Twenty-two of these are needed a year, two for each indoor robot, to join a driven wheel to its axle. Measured from the inner face of the wheel's 4 mm steel disc, which has a 30 mm bore and four holes for M6 on a 50 mm circle, the 15 mm axle runs right through, with a 5 × 5 × 25 key sunk 3 mm into it and centred 8 mm inboard, and the ring of an axle bearing ends 24 mm inboard. The joint passes 8 N m in both directions, carries about 240 N of weight and mustn't creep along the axle.

The part is round about one axis and the wheel must run true to the bore, so I turn it from 6061-T6 bar, then broach the keyway.

A spigot of 29.9 centres the wheel. It is 6 long, so it passes through the 4 mm disc. Behind it a flange of 64 × 10 takes the four M6 threads. A neck of 34 runs inboard and ends 22 from the disc, 2 short of the bearing ring.

At 8 N m the key pushes with 8 / 0.0075 = 1,070 N. It stands 2 mm into the hub over 20 mm of straight side, or 40 mm², so the aluminium sees 27 MPa. An M5 set screw in the neck presses on the key and keeps the hub in place. Lead-in chamfers at the bore and spigot help it onto axle and wheel.

The part in build123d (millimetres):

```python
"""Wheel hub. z runs outboard along the axle from the robot's middle; the inner face of the wheel's disc lies at z = 198."""

import math
from build123d import *

KEY = 5
KEY_WAY = 2.3


def polar(r, angle):
    return (r * math.cos(math.radians(angle)), r * math.sin(math.radians(angle)))


def circle_of(d, count, first=0):
    return [polar(d / 2, first + 360 * k / count) for k in range(count)]


TRACK = 400
AXLE_D = 15
WHEEL_BOLTS = circle_of(50, 4, 45)
HUB_SET_X = 182
CUT = Mode.SUBTRACT


def block(x0, x1, y0, y1, z0, z1, mode=Mode.ADD):
    with Locations(((x0 + x1) / 2, (y0 + y1) / 2, (z0 + z1) / 2)):
        Box(abs(x1 - x0), abs(y1 - y0), abs(z1 - z0), mode=mode)


def rod(d, a, b, spots=((0, 0),), along="z", mode=Mode.ADD):
    """Cylinders from a to b along an axis; a spot gives the other two coordinates."""
    m = (a + b) / 2
    with Locations(*[{"x": (m, u, v), "y": (u, m, v), "z": (u, v, m)}[along] for u, v in spots]):
        Cylinder(d / 2, abs(b - a), rotation={"x": (0, 90, 0), "y": (90, 0, 0), "z": (0, 0, 0)}[along], mode=mode)


def bore(d, a, b, spots=((0, 0),), along="z"):
    rod(d, a, b, spots, along, CUT)


def outline(points, mode=Mode.ADD):
    turn = sum(a[0] * b[1] - a[1] * b[0] for a, b in zip(points, [*points[1:], points[0]]))
    Polygon(*(points if turn > 0 else points[::-1]), align=None, mode=mode)


def turned(profile, breaks=()):
    """Revolves (diameter, z) corners about z; the corners listed in breaks get a lead-in chamfer of 0.5."""
    with BuildSketch() as half:
        outline([(d / 2, z) for d, z in profile])
        for d, z in (profile[k] for k in breaks):
            chamfer(half.vertices().sort_by_distance((d / 2, z, 0))[0], 0.5)
    revolve(Plane.XZ * half.sketch, Axis.Z)


def key_way(d, z0, z1):
    block(0, d / 2 + KEY_WAY, -KEY / 2, KEY / 2, z0, z1, CUT)


WHEEL_WEB = TRACK / 2 - 2
WHEEL_HUB = [(AXLE_D, WHEEL_WEB - 22), (34, WHEEL_WEB - 22), (34, WHEEL_WEB - 10), (64, WHEEL_WEB - 10), (64, WHEEL_WEB), (29.9, WHEEL_WEB), (29.9, WHEEL_WEB + 6), (AXLE_D, WHEEL_WEB + 6)]

with BuildPart() as p:
    turned(WHEEL_HUB, (0, 1, 6, 7))
    key_way(AXLE_D, 0, TRACK)
    bore(6, WHEEL_WEB - 10, WHEEL_WEB, WHEEL_BOLTS)
    bore(5, 0, 20, [(0, HUB_SET_X)], "x")

result = p.part
```
